Sheets of this part are stacked 2 mm high to form the stator of a small brushless motor, and 1,200,000 are needed a year. The stack is bonded on a 3.96 mm tube inside a rotor whose twelve magnets leave an 11.3 mm bore; it carries nine coils of 0.2 mm wire over a 0.08 mm insulating coat, and each tooth passes up to 3.3 µWb. At 50,000 rpm the field alternates at 5 kHz, and the motor gives 6.4 mN m.

At 5 kHz, eddy currents in thick sheets would heat the stator, so the strip is silicon steel rolled to 0.2 mm, which is sold as NO20. It comes with bonding varnish, and ten sheets make the stack. Over a million pieces a year justify a stamping die.

The outside diameter of 11 mm leaves a 0.15 mm air gap, and the 4 mm bore leaves 0.02 mm all round for adhesive. Each tooth is 1.0 mm wide: 3.3 µWb over 1.0 x 2 mm gives 1.65 T. The shoes are 0.5 mm thick and spread the flux toward the magnets. Between them 0.9 mm stays open, or 0.74 mm after coating, enough for the 0.2 mm wire to pass.

A half-round notch in the bore lines the sheets up on a pin during bonding. It lies behind a tooth, where the tooth's root backs the thin yoke.

The model, in FreeCAD:

```python
"""Lamination."""

import math

import FreeCAD as App
import Part
from FreeCAD import Vector

STATOR_D, STATOR_BORE, YOKE_D, TEETH, TOOTH_W, SHOE_T, SLOT_W = 11, 4, 5.4, 9, 1, 0.5, 0.9
LAMINATION_T = 0.2
STACK_NOTCH_D = 0.6


def polar(radius, angle):
    """Point in the XY plane, with the angle in radians."""
    return Vector(radius * math.cos(angle), radius * math.sin(angle), 0)


def arc(radius, start, end):
    """Arc about the origin."""
    return Part.Arc(
        polar(radius, start), polar(radius, (start + end) / 2), polar(radius, end)
    ).toShape()


def stator_outline(skin=0.0):
    """Yoke, teeth and shoes, with a skin in the slots."""
    outer_r = STATOR_D / 2
    inner_r = outer_r - SHOE_T - skin
    yoke_r = YOKE_D / 2 + skin
    tooth_half = TOOTH_W / 2 + skin
    slot_half = SLOT_W / 2 - skin
    pitch = 2 * math.pi / TEETH

    # Corner angles from the middle of a tooth
    root = math.asin(tooth_half / yoke_r)
    neck = math.asin(tooth_half / inner_r)
    tip_inner = pitch / 2 - math.asin(slot_half / inner_r)
    tip_outer = pitch / 2 - math.asin(slot_half / outer_r)

    edges = []
    for i in range(TEETH):
        a = i * pitch
        edges += [
            Part.LineSegment(polar(yoke_r, a - root), polar(inner_r, a - neck)).toShape(),
            arc(inner_r, a - neck, a - tip_inner),
            Part.LineSegment(polar(inner_r, a - tip_inner), polar(outer_r, a - tip_outer)).toShape(),
            arc(outer_r, a - tip_outer, a + tip_outer),
            Part.LineSegment(polar(outer_r, a + tip_outer), polar(inner_r, a + tip_inner)).toShape(),
            arc(inner_r, a + tip_inner, a + neck),
            Part.LineSegment(polar(inner_r, a + neck), polar(yoke_r, a + root)).toShape(),
            arc(yoke_r, a + root, a + pitch - root),
        ]
    return Part.Face(Part.Wire(edges))


outline = stator_outline()
lamination = outline.extrude(Vector(0, 0, LAMINATION_T))
corners = [
    e for e in lamination.Edges
    if abs(e.Vertexes[0].Z - e.Vertexes[-1].Z) > LAMINATION_T / 2
]
lamination = lamination.makeFillet(0.18, corners)

bore = Part.makeCylinder(STATOR_BORE / 2, LAMINATION_T)
notch = Part.makeCylinder(STACK_NOTCH_D / 2, LAMINATION_T, Vector(STATOR_BORE / 2, 0, 0))
lamination = lamination.cut(bore).cut(notch)

result = lamination
Part.show(result)
```
